- Front plate of a small gauge movement: it bears two shafts, stops the gear sector and carries the dial.
- Datum: pointer shaft axis, x toward the sector's shaft.
- Shafts: 0.87 mm pivots at (0, 0) and (9.45, 0); the sector's pivot is 1.3 mm long.
- Pillars: 2.02 mm press tenons, 1.1 mm long, at (0, ±7.2).
- Stops: 1 x 3 mm spring pins at (4.62, 1.37) and (8.22, -5.17). They must catch the sector, which lies 1.0 to 1.5 mm behind the plate.
- Dial: 0.8 mm thick, flat on the front, held by two M1.4 x 2.2 screws 2.8 mm from the datum at 20° and 200°. Screw tips must not come out behind.
- Two screws with 3.2 mm heads, behind the plate at (4.2, -6.5) and (-4.2, 6.5), go in after it is fitted.
- Surrounding bore: 23 mm.

Thickness settles most of this plate. At 1.5 mm, a 3 mm stop pin pressed in flush reaches 1.5 mm behind, level with the sector's rear face. The dial screws have 1.4 mm left below the dial, so they use nearly all the thread and stay inside. The pillar tenons end 0.4 mm below the dial.

I laser-cut a 22 mm disc from 304 sheet, with 3.6 mm openings that let the 3.2 mm screw heads and a driver through. Two 2.2 mm tooling holes then locate the disc while the other holes are drilled, reamed and tapped in one set-up. Gear centres and stop positions therefore share one datum.

The pivot holes are 0.9 mm, for 0.03 mm of play. The sector's pivot keeps 1.1 mm of metal to the rim.

The model, in FreeCAD:

```python
"""Front plate."""

import FreeCAD as App
import Part
from FreeCAD import Vector
from math import asin, atan2, cos, degrees, hypot, radians, sin, tan

EDGE = 0.2
MODULE = 0.3
PINION_TEETH = 9
SECTOR_TEETH = 54
CENTRES = MODULE * (PINION_TEETH + SECTOR_TEETH) / 2
SECTOR_HUB_R = 1.3
SECTOR_LOW, SECTOR_HIGH = -23, 44  # at its stop pins, past full vacuum and past overload, with a tooth to spare
WIRE_D = 0.8
THROW, ARM_H, LEVER = 1.6, 7.1, 2.82  # crank's axis to stud and to the sector's front face; arbor to arm, along the crank
ARM_LEAN = 7
BED_TURN = 20
ARM_Y = THROW + ARM_H * tan(radians(ARM_LEAN)) - CENTRES * sin(radians(BED_TURN))  # from the arbor
SPOKE_ANGLE = BED_TURN + degrees(atan2(ARM_Y, LEVER) + asin(WIRE_D / 2 / cos(radians(ARM_LEAN)) / hypot(ARM_Y, LEVER)))
PLATE_D, PLATE_T = 22, 1.5
PIVOT_D = 0.9
PIVOTS = [(0, 0), (CENTRES, 0)]
GATE_D = 3.4
TOOLING_D = 2.2
TOOLING = [(-7.9, 3.4), (-7.9, -3.4)]
PILLAR_Y = 7.2
TENON_D = 2
PILLARS = [(0, PILLAR_Y), (0, -PILLAR_Y)]
PIN_D = 1
PIN_REACH = 5
MOUNTS = [(4.2, -6.5), (-4.2, 6.5)]
FRONT_CUTS = [(GATE_D + EDGE, MOUNTS)]
FIXING_R = 2.8
FIXING_ANGLE = 20
FIXING_D = 1.4


def polar(r, angle):
    return r * cos(radians(angle)), r * sin(radians(angle))


FIXINGS = [polar(FIXING_R, FIXING_ANGLE + turn) for turn in (0, 180)]


def turned(places, angle):
    rotation = App.Rotation(Vector(0, 0, 1), angle)
    points = [rotation.multVec(Vector(x, y, 0)) for x, y in places]
    return [(p.x, p.y) for p in points]


STOP_PINS = [(CENTRES - x, -y) for side, swing in ((-PIN_D / 2, SECTOR_LOW), (SECTOR_HUB_R + PIN_D / 2, SECTOR_HIGH))
             for x, y in turned([(PIN_REACH, side)], SPOKE_ANGLE + swing)]


def drilled_plate(*holes):
    drills = [Part.makeCylinder(d / 2, PLATE_T + 2, Vector(x, y, -1))
              for d, places in ((TOOLING_D, TOOLING), *holes)
              for x, y in places]
    return Part.makeCylinder(PLATE_D / 2, PLATE_T).cut(drills)


plate = drilled_plate(*FRONT_CUTS, (PIVOT_D, PIVOTS), (TENON_D, PILLARS), (PIN_D, STOP_PINS), (FIXING_D, FIXINGS))

result = plate
Part.show(result)
```
